The first gear of a toy's clockwork turns loose on a 1.5 mm steel shaft and speeds up the next shaft four times. That shaft, 10 mm away, carries a 10-tooth pinion of module 0.4, shifted +0.5, from z −3.1 to −0.6 (mm along the axis from the motor's mid-plane). A wheel on it, reaching under this gear to 2.5 mm from its axis, has its top at z −3.1. The case floor lies at z −4.4, and a shaft collar of 2.6 at z −0.6 can push toward it with 70 N. Two spring arms, z −1.6 to −0.6, on a hub that turns with the shaft and is bored 3.6 at that height, press outward to radius 6.18; they must drive this gear clockwise, seen from +z, and slip the other way. Normal torque is 8.2 N mm, but a child who forces the knob backward may reach 100. Light grease, dry room. Make 200,000 a year.

Four times 10 teeth gives 40 at module 0.4. In acetal the gear runs on the steel shaft and against the ABS floor without bushes.

The teeth are 1.9 mm wide for the forced case: 100/8 = 12.5 N, and 12.5/(1.9 × 0.4 × 0.35) = 47 MPa with a form factor of 0.35. That is close enough to acetal's strength that I wouldn't make them narrower.

The arms work in a recess in the face, above a 0.8 mm web. Eight catches in its wall rise from radius 6.2 to 5.85, steep on one side and sloping on the other, so the arms find a catch within an eighth of a turn.

A 3.2 mm sleeve makes the bearing 3.6 mm long. With 0.1 mm of play, the web alone would let the rim tip 1.0 mm, more than the 0.5 mm to the wheel below; the sleeve cuts it to 0.23. It also carries the collar's push straight to the floor.

CAD program (CadQuery, mm):

```python
"""Drive gear. Its sleeve runs on the winding shaft, between the case's floor and the collar; the catches in its face take the pawl's arms one way."""

import math
import cadquery as cq

shaft_d = 1.5
least_lead = 0.2
module, pressure_angle, backlash = 0.4, 20, 0.06
wheel_form, pinion_form = (-0.45, 1.15, 1.15), (0.5, 0.8, 1.35)
drive_teeth = 40
output_angle = 65
face, drive_face, drive_web = 1.1, 1.9, 0.8  # the first mesh bears 100 N mm from a knob that is forced backward
gear_gap, wheel_gap, end_play, journal_play = 0.2, 0.5, 0.1, 0.1  # wheel_gap parts wheels that overlap
sleeve_d = 3.2
ratchet_teeth, ratchet_root_r, ratchet_tip_r = 8, 6.2, 5.85
pawl_angles = (62, 38, -45)  # of an arm's spoke, root and tip
case_w = 11
case_wall = 1.1


def polar(r, angle):
    return (r * math.cos(math.radians(angle)), r * math.sin(math.radians(angle)))


gear_floor = -case_w / 2 + case_wall
low_z = gear_floor + gear_gap  # underside of the wheel that reaches under this gear
mid_z = low_z + face + wheel_gap  # of the drive wheel
gears_top = mid_z + drive_face


def teeth(count, z0, z1, toward):
    """Involute teeth from z0 to z1. A wheel has a tooth toward its pinion, a pinion a gap toward its wheel."""
    pinion = count < 17
    (x, addendum, dedendum), alpha = pinion_form if pinion else wheel_form, math.radians(pressure_angle)
    pitch_r = module * count / 2
    base_r, root_r, tip_r = pitch_r * math.cos(alpha), pitch_r + module * (x - dedendum), pitch_r + module * (x + addendum)
    thick = module * (math.pi / 2 + 2 * x * math.tan(alpha)) - backlash / 2

    def half_angle(r):
        roll = math.acos(min(base_r / r, 1))
        return math.degrees(thick / (2 * pitch_r) + math.tan(alpha) - alpha - math.tan(roll) + roll)

    foot_r = max(base_r, root_r + module / 4)
    radii = [foot_r + (tip_r - foot_r) * t for t in (0, 0.1, 0.3, 0.6, 1)]
    start = toward + (pinion / 2) * 360 / count
    outline = cq.Workplane("XY", origin=(0, 0, z0)).moveTo(*polar(foot_r, start - half_angle(foot_r)))
    for k in range(count):
        at = start + k * 360 / count
        rising = [polar(r, at - half_angle(r)) for r in radii]
        falling = [polar(r, at + half_angle(r)) for r in reversed(radii)]
        outline = (
            outline.spline(rising[1:], includeCurrent=True)
            .threePointArc(polar(tip_r, at), falling[0])
            .spline(falling[1:], includeCurrent=True)
            .threePointArc(polar(root_r, at + 180 / count), polar(foot_r, at + 360 / count - half_angle(foot_r)))
        )
    return outline.close().extrude(z1 - z0)


step = 360 / ratchet_teeth
ratchet = cq.Workplane("XY", origin=(0, 0, mid_z + drive_web)).moveTo(*polar(ratchet_tip_r, pawl_angles[2]))
for k in range(ratchet_teeth):
    at = pawl_angles[2] + k * step
    ratchet = ratchet.lineTo(*polar(ratchet_root_r, at)).threePointArc(
        polar((ratchet_root_r + ratchet_tip_r) / 2 + 0.05, at + step / 2),
        polar(ratchet_tip_r, at + step),
    )
ratchet = ratchet.close().extrude(drive_face)

sleeve_z = gear_floor + end_play
sleeve = (
    cq.Workplane("XY", origin=(0, 0, sleeve_z))
    .circle(sleeve_d / 2)
    .extrude(gears_top - sleeve_z)
    .edges("%CIRCLE")
    .chamfer(least_lead)
)
bore = cq.Workplane("XY").circle((shaft_d + journal_play) / 2).extrude(case_w, both=True)

result = teeth(drive_teeth, mid_z, gears_top, output_angle).cut(ratchet).union(sleeve).cut(bore)
```
